Keeps grass and tufts off a mower's spinning disc, and carries the front when it rides up. Datum: disc axis and blade plane; z up.
- Clamped between a bearing housing and a cover, both 34 mm in radius, with the cover's seat at z 0. The housing's spigot is 34.6 mm across; three 3.5 mm screws sit at radius 28.
- It turns freely, independent of the disc.
- Five blade screws at radius 92.7, heads 9 mm across, reach down to z −2. Keep 4 mm clear of them, and let a screw out without removing the plate.
- Blade tips run at radius 120 and must stay free to cut.
- Ground is 20 mm below the blade plane at the lowest cut.
- Load: 80 N upward at radius 93.
- Wet grass, soil, stones; 20,000 a year.

Could a flat sheet do? It would touch the screw heads. It would also be weak: 80 N acting 59 mm outside the clamp, over a strip as wide as the clamp, gives about 184 N/mm² in 1.5 mm sheet, close to the yield of 5052-H32.

So the plate is a dish. From its flat middle a cone drops 8.5 mm between radii 36 and 72, which stiffens it and brings the upper face 5 mm below the screw heads. The sole runs flat from 72 to 101. The rim then rises 2.5 mm to radius 107, so that it climbs over tufts, and leaves 13 mm of blade free outside it.

Three 11 mm holes at radius 92.7 let a driver in and a screw out; turning the plate reaches all five.

Aluminium does not rust and forms easily. The sheet is blanked, dished in one stroke, trimmed and pierced, then tumbled to take off burrs.

CAD program (CadQuery, mm):

```python
"""Skid plate. A pressed dish: it slides on its sole, and its rim rides up over tufts.

Here z counts from the ground at a cutting height of 40: the blade plane, z 0 in the brief, lies at z 40."""

import math
import cadquery as cq

CLEAR_SMALL = 3.9
CUT_D = 240
BLADE_L = 35
BLADE_W = 18
BLADE_EYE = 8
PIVOT_R = math.sqrt((CUT_D / 2) ** 2 - (BLADE_W / 2) ** 2) - BLADE_L + BLADE_EYE
HUB_Z = 57
SKID_Z = 40
SKID_T = 1.5
SKID_R = 107
SKID_SCREW_R = 28
SKID_EYE = 35
SKID_ACCESS = 11
SKID_SOLE_Z = 31.5
SKID_RIM_Z = 34
SKID_STEPS = (36, 72, 101)
SKID_BEND = 5


def at_radii(*radii):
    """Picks the circular edges with these radii."""
    return lambda edge: any(abs(edge.radius() - r) < 1e-3 for r in radii)


# (r, z) of the plate's underside and top: flat middle, cone, sole, upturned rim
cone, sole, rim = SKID_STEPS
cone_angle = math.atan2(SKID_Z - SKID_SOLE_Z, sole - cone)
rim_angle = math.atan2(SKID_RIM_Z - SKID_SOLE_Z, SKID_R - rim)
cone_shift = SKID_T * math.tan(cone_angle / 2)
rim_shift = SKID_T * math.tan(rim_angle / 2)
top_cone, top_sole, top_rim = cone + cone_shift, sole + cone_shift, rim - rim_shift

under = [
    (SKID_EYE / 2, SKID_Z),
    (cone, SKID_Z),
    (sole, SKID_SOLE_Z),
    (rim, SKID_SOLE_Z),
    (SKID_R, SKID_RIM_Z),
]
top = [
    (SKID_EYE / 2, SKID_Z + SKID_T),
    (top_cone, SKID_Z + SKID_T),
    (top_sole, SKID_SOLE_Z + SKID_T),
    (top_rim, SKID_SOLE_Z + SKID_T),
    (SKID_R, SKID_RIM_Z + SKID_T / math.cos(rim_angle)),  # the rim is trimmed upright
]

plate = cq.Workplane("XZ").polyline(under + top[::-1]).close().revolve(360, (0, 0), (0, 1))

# the bends: the inside of each, then the outside
plate = plate.edges("%CIRCLE").filter(at_radii(cone, top_sole, top_rim)).fillet(SKID_BEND)
plate = plate.edges("%CIRCLE").filter(at_radii(top_cone, sole, rim)).fillet(SKID_BEND + SKID_T)

screws = cq.Workplane("XY").polarArray(SKID_SCREW_R, 0, 360, 3).circle(CLEAR_SMALL / 2).extrude(HUB_Z)
access = cq.Workplane("XY").polarArray(PIVOT_R, 60, 360, 3).circle(SKID_ACCESS / 2).extrude(HUB_Z)
plate = plate.cut(screws).cut(access)  # the large ones let the driver through, to change a blade

result = plate
```
